In a toy robot's foot, this part carries the motor, two gear pins and one end of the wheel axle. Datum, mm: x back from the ankle, y up from the floor, z across from the foot's middle.

- Motor at (−6.5, 19.9): 20 across, 15 over flats parallel to x, 25 long. Its face is at z −2.6, with a 6 mm nose; the shaft points to +z. A post of the foot ends 0.2 mm behind the motor's rear boss and keeps it in.
- 2 mm steel pins at (5.5, 19.9) and (17.5, 19.9), z −3.9 to 12.1. Their gears start at z −0.8 and 2.6. The first gear is 19.7 across at z 1 to 3.4.
- 3 mm axle at (29, 15), loaded with 12 N; the wheel's face is at z −18.
- The gear cover's rim lands at z −1. Its roof, at z 11, takes the far ends of both pins in 2.1 mm bores and has 2.9 mm holes for 2.6 mm tapping screws at (−13.5, 27.5), (−13.5, 13.5) and (36.5, 28).
- The foot has 5.4 mm posts at (−26, 15) and (24.2, 40.5), with room between z −2.7 and −1.
- Gear teeth push the second pin with 12 N.
- 120,000 a year.

Everything here has to keep its distance from everything else, so one moulding holds motor, pins and axle. ABS in a two-plate tool does it, since all bores run along z.

The plate is 1.6 mm thick. A sleeve 12 mm deep takes the motor's can with 0.25 mm clearance at the mouth and 0.12 mm at the plate, and its flats stop it turning. Pins press into 1.98 mm blind bores. The second pin carries the larger tooth load and has 6.3 mm of bore against 2.9 mm for the first. Its boss also lifts its gear to the right height. That boss is only 3.9 mm across, which leaves 0.2 mm beside the first gear.

The axle runs in a long boss that ends 0.6 mm short of the wheel. Only the outer 4 mm is a 3.2 mm bearing; the rest is relieved. Three 12 mm screw bosses reach the cover's roof. Two ears slip over the foot's posts and are trapped there with 0.1 mm play.

CAD program (CadQuery, mm):

```python
"""Gear plate."""

import math
import cadquery as cq


def tan(angle):
    return math.tan(math.radians(angle))


def polar(radius, angle, centre=(0, 0)):
    return centre[0] + radius * math.cos(math.radians(angle)), centre[1] + radius * math.sin(math.radians(angle))


def centres(a, b):
    return MODULE * (a + b) / 2


THIN = 1.6
DRAFT = 1.0
CORE_DRAFT = 0.7
PIN_DRAFT = 0.55
PILOT_D = 2.05
BOSS_D = 5.4
PIN_D, SHAFT_D = 2, 3                                    # gear pins; wheel axle
RUN = 0.2
PIN_GRIP = 0.02
LEAD_IN = 0.3
MODULE = 0.5
PINION_T, CLUSTER_T, AXLE_T = 10, 38, 40
MOTOR_W = 20
MOTOR_FLATS = 15
MOTOR_NOSE = 6
FOOT_SCREWS = [(-68.6, 10.6), (-26, 15), (-26.3, 47), (24.2, 40.5)]
WHEEL_D = 30
WHEEL_X = 18
AXLE = (29, WHEEL_D / 2)
SECOND_PIN = polar(centres(PINION_T, AXLE_T), 157, AXLE)
FIRST_PIN = polar(centres(PINION_T, CLUSTER_T), 180, SECOND_PIN)
FOOT_MOTOR = polar(centres(PINION_T, CLUSTER_T), 180, FIRST_PIN)
GEAR_BOX = [(-19, 8, 5), (14, 8, 8), (21, 2.7, 8), (41.5, 2.7, 10), (41.5, 33, 5), (-19, 33, 5)]
GEAR_SCREWS = [(-13.5, 27.5), (-13.5, 13.5), (36.5, 28)]
GEAR_PLATE_Z, GEAR_ROOF_Z = -1, 11                       # inner faces of the foot gearbox
GEAR_PIN_Z = -3.9
CLUSTER_STEP = 3.4


def outline(corners, z, inset=0.0):
    """A wire at height z round counterclockwise corners (x, y, radius), moved inward by the inset."""
    spots, arcs, edges = [cq.Vector(x, y, z) for x, y, _ in corners], [], []
    for i, (spot, corner) in enumerate(zip(spots, corners)):
        a = (spot - spots[i - 1]).normalized()
        b = (spots[(i + 1) % len(spots)] - spot).normalized()
        tip = spot + cq.Vector(-a.y - b.y, a.x + b.x, 0) * (inset / (1 + a.dot(b)))
        radius = corner[2] - math.copysign(inset, a.cross(b).z)
        back_off = radius * math.tan(a.getAngle(b) / 2)
        arcs.append((tip - a * back_off, a, tip + b * back_off))
    for arc, after in zip(arcs, arcs[1:] + arcs[:1]):
        edges.append(cq.Edge.makeTangentArc(*arc))
        edges.append(cq.Edge.makeLine(arc[2], after[0]))
    return cq.Wire.assembleEdges(edges)


def bar(a, b, width, radius):
    """A strip from a to b that runs half its width past both."""
    way = (cq.Vector(*b, 0) - cq.Vector(*a, 0)).normalized() * (width / 2)
    across = cq.Vector(-way.y, way.x, 0)
    start, end = cq.Vector(*a, 0) - way, cq.Vector(*b, 0) + way
    return [(p.x, p.y, radius) for p in (start - across, end - across, end + across, start + across)]


def pad(corners, z0, z1, draft=DRAFT):
    """A drafted extrusion: true size at z0, narrowing toward z1."""
    return cq.Solid.makeLoft([outline(corners, z0), outline(corners, z1, abs(z1 - z0) * tan(draft))], True)


def rib(x, y, d, tip, root, draft=CORE_DRAFT):
    """A post that has its true size at the tip and thickens toward its root."""
    height = abs(root - tip)
    return cq.Solid.makeCone(d / 2, d / 2 + height * tan(draft), height, cq.Vector(x, y, tip), cq.Vector(0, 0, root - tip))


def hole(x, y, d, z0, z1):
    return cq.Solid.makeCylinder(d / 2, abs(z1 - z0), cq.Vector(x, y, min(z0, z1)))


def boss(x, y, tip, root, d=BOSS_D, bore=PILOT_D):
    """A screw boss, cored down to its root."""
    return rib(x, y, d, tip, root).cut(rib(x, y, bore, tip, root, -PIN_DRAFT))


def lead_in(x, y, d, mouth, toward):
    """The chamfer at the mouth of a bore that runs toward that height."""
    return cq.Solid.makeCone(d / 2 + LEAD_IN, d / 2, LEAD_IN, cq.Vector(x, y, mouth), cq.Vector(0, 0, toward - mouth))


def chamfered_hole(x, y, d, mouth, end):
    return hole(x, y, d, mouth, end).fuse(lead_in(x, y, d, mouth, end))


def bearing(x, y, d, face, far, land=4):
    """A plain bore with a lead-in at face, relieved toward the far end of its boss."""
    end = face + math.copysign(land, far - face)
    return chamfered_hole(x, y, d, face, end).fuse(rib(x, y, d + 0.2, end, far))


def motor_section(z, play=0.0):
    """The can of a size 130 motor, flats along x."""
    radius, flat = MOTOR_W / 2 + play, MOTOR_FLATS / 2 + play
    x = math.sqrt(radius ** 2 - flat ** 2)
    return (
        cq.Workplane("XY", origin=(*FOOT_MOTOR, z))
        .moveTo(x, -flat)
        .threePointArc((radius, 0), (x, flat))
        .lineTo(-x, flat)
        .threePointArc((-radius, 0), (-x, -flat))
        .close()
        .val()
    )


def sleeve(face, depth, near, far):
    """The motor's shape under the plane z = face, with its play at both ends."""
    return cq.Solid.makeLoft([motor_section(face, near), motor_section(face - depth, far)], True)


back = GEAR_PLATE_Z - THIN
plate = cq.Workplane(obj=pad(GEAR_BOX, GEAR_PLATE_Z, back))
for k, root in ((1, (-15, 15)), (3, (25, 29))):
    plate = plate.union(pad(bar(FOOT_SCREWS[k], root, 10.4, 5), GEAR_PLATE_Z, back))
for pin in (FIRST_PIN, SECOND_PIN):
    plate = plate.union(rib(*pin, 4.6, GEAR_PIN_Z - 0.9, back))

# A sleeve that takes the motor
plate = plate.cut(sleeve(back, 4, 0.2, 0.2 + 4 * tan(DRAFT)))
plate = plate.union(sleeve(back, 12, 1.6, 1.45).cut(sleeve(back, 12, 0.12, 0.25)))

for x, y in GEAR_SCREWS:
    plate = plate.union(boss(x, y, GEAR_ROOF_Z, GEAR_PLATE_Z))
plate = plate.union(rib(*SECOND_PIN, 3.9, GEAR_PLATE_Z + CLUSTER_STEP, GEAR_PLATE_Z))
plate = plate.union(rib(*AXLE, 6, 0.6 - WHEEL_X, back))

for k in (1, 3):
    plate = plate.cut(hole(*FOOT_SCREWS[k], BOSS_D + 0.3, -5, 5))
for pin, up in ((FIRST_PIN, 0), (SECOND_PIN, CLUSTER_STEP)):
    plate = plate.cut(chamfered_hole(*pin, PIN_D - PIN_GRIP, GEAR_PLATE_Z + up, GEAR_PIN_Z))
plate = plate.cut(hole(*FOOT_MOTOR, MOTOR_NOSE + 0.1, -5, 5))
plate = plate.cut(bearing(*AXLE, SHAFT_D + RUN, 0.6 - WHEEL_X, 0))

result = plate
```
